- Black emblem on the outer face of a toy robot's shield-shaped arm. It also hides a clearance hole.
- Datum: the emblem's centre, on the shield's flat face, which is clear to 15.2 mm radius.
- The hole to hide is 5.6 mm across, 5.5 mm behind the centre and 0.6 mm below it.
- Two holes of 2.1 mm go through the 1.6 mm ABS face: 1.5 mm ahead and 8.9 mm up, and 1.5 mm ahead and 7.6 mm down.
- Fitted last, from outside, and never removed.
- Handled and knocked by children; no edge to pick at.
- The arm's swing is light, so weight counts a little.
- One per toy, 200,000 a year.

The disc is ABS, like the face under it, so solvent can weld the two and no screw shows. It is moulded in black and needs no paint.

A radius of 13.4 mm covers the hole with more than 5 mm to spare and stays inside the flat. The thickness is 1.2 mm at the rim, rising by 0.2 mm to the centre. The rim leans inward and is rounded at the top, which gives the mould its draft and leaves little for a fingernail.

Two 2 mm pegs, 1.6 mm long, enter the holes and locate the disc while the solvent sets. Alone, they would also enter with the disc turned half round: it would then sit 3.3 mm off centre and reach 1.5 mm past the flat, where its edge can be picked at. So a third peg, 2 mm across and 1 mm long, stands in the hole to be hidden, with 1.8 mm free all round. On a turned disc it lands on solid face, and the disc's edge stands open by 1 mm or more, which the fitter sees and feels. The screw head under the hole ends level with the face's inner side, 0.6 mm short of this peg. A ring groove 0.3 mm deep, crossed by three raised keys, decorates the front; 0.9 mm or more is left under it. The mould parts at the back face, with the pegs in one half and the front in the other.

CAD program (OpenSCAD, mm):

```openscad
// Shield disc, in the robot's frame: x outward from the centre of its body, y to its back, z up.
// The emblem's centre on the shield's face lies at (60.2, -5.5, 0.6).

$fn = 96;

ARM_WALL = 1.6;
SHIELD_FACE = 60.2;
DISC_AT = [-5.5, 0.6];
DISC_R = 13.4;
DISC_T = 1.2;
DISC_PEGS = [[-7, 9.5], [-7, -7]];
STOP_PEG = [0, 0];  // in the hole that the disc hides; it keeps a disc turned half round off the face
STOP_PEG_L = 1;
PEG_D = 2;
RIM_INSET = 0.3;
RIM_R = 0.4;
eps = 0.01;

top = SHIELD_FACE + DISC_T;
rim_lean = atan(RIM_INSET / DISC_T);
rim_centre = [DISC_R - RIM_INSET - RIM_R * tan((90 - rim_lean) / 2), top - RIM_R];

// A profile of (radius, place along x), revolved about the disc's axis; angles run from +z toward -y.
module turned(points, start = 0, arc = 360) {
    translate([0, DISC_AT[0], DISC_AT[1]])
        rotate([0, -90, 180])
            rotate([0, 0, start])
                rotate_extrude(angle = arc)
                    polygon(points);
}

// A round peg that stands out from the disc's back, at (y, z).
module peg(at, length) {
    translate([SHIELD_FACE - length, at[0], at[1]])
        rotate([0, 90, 0])
            cylinder(d = PEG_D, h = length + eps);
}

union() {
    turned(concat(
        [[0, SHIELD_FACE], [DISC_R, SHIELD_FACE]],
        [for (i = [0:12])
            let (a = rim_lean + (90 - rim_lean) * i / 12)
            rim_centre + RIM_R * [cos(a), sin(a)]],
        [[10.4, top], [10.1, top - 0.3], [8.6, top - 0.3], [8.3, top], [0, top + 0.2]]
    ));

    for (angle = [20, 140, 260])  // three keys across the groove
        turned([[8, top - 0.5], [10.7, top - 0.5], [10.7, top - 0.05], [8, top - 0.05]], angle, 30);

    for (at = DISC_PEGS)
        peg(at, ARM_WALL);
    peg(STOP_PEG, STOP_PEG_L);
}
```
